At the bend joint of a robot wrist, a crossed roller bearing (45 × 70 × 10 mm) sits in an aluminium gear case. Its outer ring must be clamped, and the same piece has to hold a lip seal, 50 × 58 × 4 mm, against dust and oil.

Measured outward from the bearing's face:

- the case lies 0.2 mm below it, with an O-ring groove from 70 to 74 mm diameter and eight M4 threads, 8 mm deep, on an 82 mm circle, the first at 22.5°;
- the wrist housing's cheek, 92 mm across, turns 5 mm above it;
- the case gives a round space of 96 mm.

Gear forces push the bearing outward with up to 1.2 kN, and the payload adds a tilting moment of 20 N m. Quantity: 300 a year.

The turning cheek leaves 5 mm of height, so I make a ring 4 mm thick and run it 1 mm clear. That is also exactly the seal's width. Cap screws would hit the cheek; countersunk M4 lie flush.

The 58 mm bore takes the seal and still covers 6 mm of the bearing's outer ring. The outside is 94 mm, which with its 0.5 mm chamfer leaves about 1 mm of metal beyond the countersinks. Between bearing and screws the ring also covers the O-ring groove, so one face clamps and seals.

The loads are no problem: 1.2 kN × (41 − 32) mm / π gives 3.4 N m across a diameter, about 36 MPa. The tilting moment doubles that, and the countersinks nearly double it again, which steel still takes. The seal's press fit and the flat clamping face matter more, so the ring is turned from C45. The case lies 0.2 mm lower than the bearing, so the screws clamp the bearing first.

They then draw the rim down onto the case, which takes about 1.2 kN a screw, a third of what an M4 gives. That strains the ring more than the loads do: it tilts by 0.2 mm over the 12 mm from the bearing's edge to the rim, and 210 000 MPa × 0.2 / 12 × 2 mm / 29 mm gives about 240 MPa at the bore. C45 yields at 300 MPa or more. Beside the countersinks it may set a little, which does no harm, because the case stops the rim. The bore rises by 0.1 mm and still clears the cheek by 0.9 mm.

The part in OpenSCAD (millimetres):

```openscad
// J5 retainer.

$fn = 96;

LEAD = 0.5;  // lead-in chamfers
CLEAR = 4.5;  // clearance for M4
eps = 0.01;

bore = 58;
outside = 94;
length = 4;

bolts = 8;
bolt_circle = 82;
bolt_start = 22.5;
bolt_d = 4;


module tube(bore, outside, length, c) {
    rotate_extrude($fn = 360)
        polygon([
            [bore / 2 + c, 0],
            [outside / 2 - c, 0],
            [outside / 2, c],
            [outside / 2, length - c],
            [outside / 2 - c, length],
            [bore / 2 + c, length],
            [bore / 2, length - c],
            [bore / 2, c]
        ]);
}


// A hole for a countersunk screw of size d, down from its mouth at z = 0
module sunk(d, depth) {
    r = CLEAR / 2;
    rotate_extrude()
        polygon([
            [0, eps],
            [0, -depth - eps],
            [r, -depth - eps],
            [r, r - 1.12 * d],
            [1.12 * d + eps, eps]
        ]);
}


difference() {
    tube(bore, outside, length, LEAD);
    for (k = [0 : bolts - 1])
        rotate([0, 0, bolt_start + 360 * k / bolts])
            translate([bolt_circle / 2, 0, length])
                sunk(bolt_d, length);
}
```
